This part joins the two rings of a thruster guard and carries the thruster between them. The rings' inner faces stand 102 mm apart. Put the datum midway, on the face where the thruster sits.

Each ring is 10 mm thick and has two 4.5 mm holes, 9 mm either side of the centre line and 6 mm behind the datum face. The thruster has a 28 mm square pad with four M3 inserts, 5 mm deep, on a 19 mm square; its centre lies 18 mm from the middle, toward one ring. The motor's lead crosses on the centre line, 18 mm from the middle toward the other ring, and its moulded plug is 15 mm across.

The thruster pushes up to 36 N either way along the line between the rings, 52 mm out from the datum face. The guard rubs on concrete under water. Six a year.

I rout this from acetal plate, which takes knocks, does not corrode and holds an M4 thread in its edge.

It is a bar 102 × 30 × 12 mm. The width covers the 28 mm pad. The 12 mm thickness leaves 4 mm on each side of the M4 threads in the ends, and lets M3 × 16 screws reach 4 mm into the inserts.

The end threads are 14 mm deep and drilled to 17 mm. They lie almost in line with the pad's screw holes, and this depth stops nearly 5 mm short of them.

A 17 mm hole passes the 15 mm plug, so the lead need not be cut. That hole is the weakest section, with 13 mm of width left. Thrust at 58 mm from mid-thickness bends it with 36 × 58 = 2,088 N mm at most; over 312 mm³ that is 7 MPa, low for acetal.

CAD program (CadQuery, mm):

```python
"""Bridge."""

import cadquery as cq

PITCH = {2.5: 0.45, 3: 0.5, 4: 0.7, 5: 0.8}  # ISO 261 coarse threads
CLEAR = {2.5: 2.9, 3: 3.4, 4: 4.5, 5: 5.5}  # ISO 273 medium holes
RUN_OUT = 3  # drilled beyond a blind thread
PLASTIC_THREAD = 14
PAD_PITCH = 19
LEAD_Z = -36
DUCT_SHIFT = 18  # duct behind the middle of its guard
HOOP_GAP = 102
BRIDGE_T, BRIDGE_W, BRIDGE_SCREW_Y = 12, 30, 9
PLUG_WAY_D = 17  # passes a thruster's plug
SIDES = (1, -1)


def facing(origin, normal):
    """A place on a face, with z out of the material."""
    return cq.Workplane(cq.Plane(origin=origin, xDir=(0, 1, 0), normal=normal))


def blind_thread(body, place, points, m, depth):
    return (
        body.copyWorkplane(place)
        .pushPoints(points)
        .hole(m, depth)
        .pushPoints(points)
        .hole(m - PITCH[m], depth + RUN_OUT)
    )


bridge = (
    cq.Workplane("XY")
    .box(HOOP_GAP, BRIDGE_W, BRIDGE_T, centered=(True, True, False))
    .faces(">Z")
    .workplane(origin=(DUCT_SHIFT, 0, BRIDGE_T))
    .rarray(PAD_PITCH, PAD_PITCH, 2, 2)
    .hole(CLEAR[3])
    .pushPoints([(LEAD_Z, 0)])
    .hole(PLUG_WAY_D)
)

screws = [(v * BRIDGE_SCREW_Y, 0) for v in SIDES]
for s in SIDES:
    end = facing((s * HOOP_GAP / 2, 0, BRIDGE_T / 2), (s, 0, 0))
    bridge = blind_thread(bridge, end, screws, 4, PLASTIC_THREAD)

result = bridge
```
